We need a support for the foot of a sheet-metal guard strip on each side of a switchgear frame. The frame's side plate is 4 mm steel, and the lug stands on its outer face. Take that face as x = 0 and the strip's rear face as y = 0, with y running rearward.

The strip is 2 mm thick and lies against the lug. One M6 x 12 screw with a 1.6 mm washer comes through it from the front, at x = 18. Stay within x = 35, where the strip ends. Behind the strip there is free room.

The load is the screw's clamp and an occasional knock. The frame is welded and powder-coated as one piece, indoors. We build 2,000 frames a year, so 4,000 lugs, and one part should serve both sides.

The screw runs parallel to the side plate, so it must enter the edge of whatever I weld on. I cut the lug from 12 mm S235 plate by laser: an M6 hole in that edge keeps 3 mm of metal on each side, and S235 welds readily to the frame.

The screw reaches 12 − 1.6 − 2 = 8.4 mm into the lug, so I tap 10 mm deep and drill three pitches further. At the screw the plate is nearly 21 mm deep, which leaves solid metal behind the drill.

The welded edge is 24 mm long and starts 14 mm behind the front face. The bead therefore stays clear of the strip's seat. The rear edge slopes from the weld to the tip, which ends at x = 27, inside the strip's edge.

The outline is flat and the hole lies at mid-thickness, so the lug turns over to fit the other side. It is coated with the frame, with a silicone plug in the M6 hole, since powder in the thread would jam the screw.

CAD program (FreeCAD, mm):

```python
"""Strip lug, drawn for the right side. x counts from the middle of the frame, so the side plate's outer face (the brief's x = 0) lies at x = 284."""

import FreeCAD as App
import Part
from FreeCAD import Vector

PY = Vector(0, 1, 0)
PITCH = {3: 0.5, 4: 0.7, 5: 0.8, 6: 1, 8: 1.25, 10: 1.5, 12: 1.75}  # ISO metric coarse
SIDE_X, RIM_X = 284, 293
STRIP_SCREW_X = 302
STRIP_LUG_T = 12
STRIP_LUG_THREAD = 10


def rounded(solid, x, y, radius):
    """The solid with its upright edge at (x, y) rounded."""
    edges = [e for e in solid.Edges if (e.CenterOfMass - Vector(x, y, 0)).Length < 1e-4]
    return solid.makeFillet(radius, edges)


def tapped(solid, d, point, way, depth):
    """A blind thread, with its tap drill three pitches deeper."""
    core, floor = (d - PITCH[d]) / 2, depth + 3 * PITCH[d]
    thread = Part.makeCylinder(d / 2, depth, point, way)
    drill = Part.makeCylinder(core, floor, point, way)
    tip = Part.makeCone(core, 0, 0.6 * core, point + way * floor, way)
    return solid.cut(thread.multiFuse([drill, tip]).removeSplitter())


edge = STRIP_SCREW_X + 9
z = -STRIP_LUG_T / 2
corners = [(SIDE_X, 14), (RIM_X, 0), (edge, 0), (edge, 12), (SIDE_X, 38), (SIDE_X, 14)]
profile = Part.Face(Part.makePolygon([Vector(x, y, z) for x, y in corners]))
p = profile.extrude(Vector(0, 0, STRIP_LUG_T))
p = rounded(p, edge, 0, 2)
p = rounded(p, edge, 12, 4)
p = tapped(p, 6, Vector(STRIP_SCREW_X, 0, 0), PY, STRIP_LUG_THREAD)

result = p.removeSplitter()
Part.show(result)
```
